Where the speaking length of a zither's 43 strings ends, they bear on a hard metal edge that follows a line with one corner. Design that edge as a single piece.

Measure from the corner, where the line turns by 57 degrees. On the long arm strings cross between 6.6 and 299.4 mm; on the short arm between 3.2 and 124.2 mm. Every string needs a straight stretch under it, or its length comes out wrong. Each presses down with 22 to 47 N.

Two wooden bridges, 11 mm high, carry the piece and can be grooved for it. They end 311 and 133 mm from the corner. The strings' undersides must lie 12.25 mm above the soundboard. Damp hands touch it, and nobody will polish it. Quantity: 2,000 a year.

Round wire makes a clean edge for the strings and needs only cutting and one bend. I choose stainless 304, since bare carbon steel would rust under damp hands.

The diameter follows from the heights. With its centre at the bridges' top face the wire lies half in its groove, and 12.25 − 11 = 1.25 mm of it stands up: a 2.5 mm wire, which is a stock size. The strings press it into the groove, so it needs no fixing.

The bend is the tight spot, with a string only 3.2 mm from the corner. A centre-line radius of 5 mm uses up 5 × tan 28.5° = 2.7 mm of each arm, so that string still rests on straight wire. At R6 the curve would reach 3.3 mm and run under it.

The arms are 307 and 132 mm from the corner. That is nearly 8 mm past the outer strings, and short of the bridges' ends.

The model, in FreeCAD:

```python
"""Bridge rod."""

import math

import FreeCAD as App
import Part
from FreeCAD import Vector

SKEW = 4.5
SLOPE = 28.5
ROD_D, ROD_BEND_R, ROD_ENDS = 2.5, 5, (307, 132)
KNEE_TURN = 90 - SKEW - SLOPE


def rod_path(beyond=0):
    """The rod's centre line, from the long arm's end round the corner; beyond lengthens both arms.

    The origin is the corner, where the straight arms would meet, and the long arm lies along -x.
    z = 0 is the bridges' top face, 11 mm above the soundboard.
    """
    slope, toe = (length + beyond for length in ROD_ENDS)
    turn = math.radians(KNEE_TURN)
    tangent = ROD_BEND_R * math.tan(turn / 2)
    bend_start = Vector(-tangent, 0, 0)
    bend_middle = Vector(
        -tangent + ROD_BEND_R * math.sin(turn / 2),
        -ROD_BEND_R + ROD_BEND_R * math.cos(turn / 2),
        0,
    )
    bend_end = Vector(tangent * math.cos(turn), -tangent * math.sin(turn), 0)
    toe_end = Vector(toe * math.cos(turn), -toe * math.sin(turn), 0)
    return Part.Wire([
        Part.LineSegment(Vector(-slope, 0, 0), bend_start).toShape(),
        Part.Arc(bend_start, bend_middle, bend_end).toShape(),
        Part.LineSegment(bend_end, toe_end).toShape(),
    ])


beyond = 0

path = rod_path(beyond)
profile = Part.Wire([
    Part.makeCircle(ROD_D / 2, Vector(-ROD_ENDS[0] - beyond, 0, 0), Vector(1, 0, 0))
])
result = path.makePipeShell([profile], True, False)
Part.show(result)
```
